- Stiffens the doorway of a thin sheet-steel control cabinet, and carries the raised lips that press into the door's sponge seal.
- Datum: the doorway's lower left inside corner, seen from the front.
- The doorway is 433 mm wide and 540.5 mm high between the cabinet's sides, floor and desk.
- The lips are 1.5 mm thick, and their middle line runs 9 mm inside the doorway on all four sides.
- On the right a lock strike, 3 mm thick, 22 mm wide and 60 mm high, is fixed to the cabinet's side. Its middle is 268.5 mm above the datum, and its front face is flush with the frame's.
- A wiring plate, 380 x 440 mm, must pass through fully fitted.
- Load: the squeeze of the seal when the door is locked.
- Indoors, with coolant mist. 200 a year.

The frame is a flat ring of 1.5 mm DC01, the same thin sheet as the lips it carries, so they weld together easily. Its outline is the doorway's own, 433 x 540.5 mm, and it is welded in.

The ring is 15 mm wide. The lips end 9.75 mm from the edge, which leaves about 5 mm of flat inside them for the weld. The opening that remains is 403 x 510.5 mm, so the wiring plate passes with 11.5 mm at each side, and with 4.5 mm where the lock strike stands in. The inner corners are rounded 5 mm.

On the right the ring is cut away for 60 mm, and the lock strike fills the gap. Strike and frame can then lie flush instead of one on top of the other. Laser cutting makes the whole outline in one go, with no bends.

CAD program (build123d, mm):

```python
"""Door frame. X runs to the right, Y to the back and Z up.

The datum, the doorway's lower left corner, lies at (1.5, -167, 116.5), on the frame's front face.
"""

from build123d import *

RIGHT = (1, 0, 0)
BACK = (0, 1, 0)
UP = (0, 0, 1)
CUT = Mode.SUBTRACT
SHEET = 1.5  # cabinet and frame
CABINET_W, CABINET_D, CABINET_Z, DOOR_D, DOOR_TOP = 436, 187, (115, 818), 20, 655
LOCK_X = 385
LOCK_Z = 385
DOOR_FRAME_W, STRIKE_HALF = 15, 30


def both(half, middle=0):
    return middle - half, middle + half


def outline(points, plane=Plane.XY):
    """A closed sketch through (u, v) or (u, v, corner radius)."""
    with BuildSketch(plane) as sketch:
        Polygon(*[p[:2] for p in points], align=None)
        for u, v, radius in (p for p in points if len(p) == 3):
            fillet(sketch.vertices().sort_by_distance((u, v, 0))[0], radius)
    return sketch.sketch


def prism(points, axis, span, mode=Mode.ADD):
    """Extrudes an outline along X (y, z), Y (x, z) or Z (x, y)."""
    plane, way = {"X": (Plane.YZ, RIGHT), "Y": (Plane.XZ, BACK), "Z": (Plane.XY, UP)}[axis]
    start = min(span)
    extrude(outline(points, plane.offset(-start if axis == "Y" else start)), max(span) - start, dir=way, mode=mode)


def oblong(us, vs, radius=0):
    return [(u, v, radius) if radius else (u, v) for u, v in ((us[0], vs[0]), (us[1], vs[0]), (us[1], vs[1]), (us[0], vs[1]))]


def block(xs, ys, zs, mode=Mode.ADD):
    prism(oblong(xs, ys), "Z", zs, mode)


DOOR_Y = DOOR_D - CABINET_D
DOORWAY = (SHEET, CABINET_W - SHEET), (CABINET_Z[0] + SHEET, DOOR_TOP + 2)


def doorway(inset, radius=0):
    return oblong(*[(low + inset, high - inset) for low, high in DOORWAY], radius)


ys = (DOOR_Y, DOOR_Y + SHEET)
with BuildPart() as piece:
    prism(doorway(0), "Y", ys)
    prism(doorway(DOOR_FRAME_W, 5), "Y", ys, CUT)
    block((LOCK_X, CABINET_W), ys, both(STRIKE_HALF, LOCK_Z), CUT)

result = piece.part
```
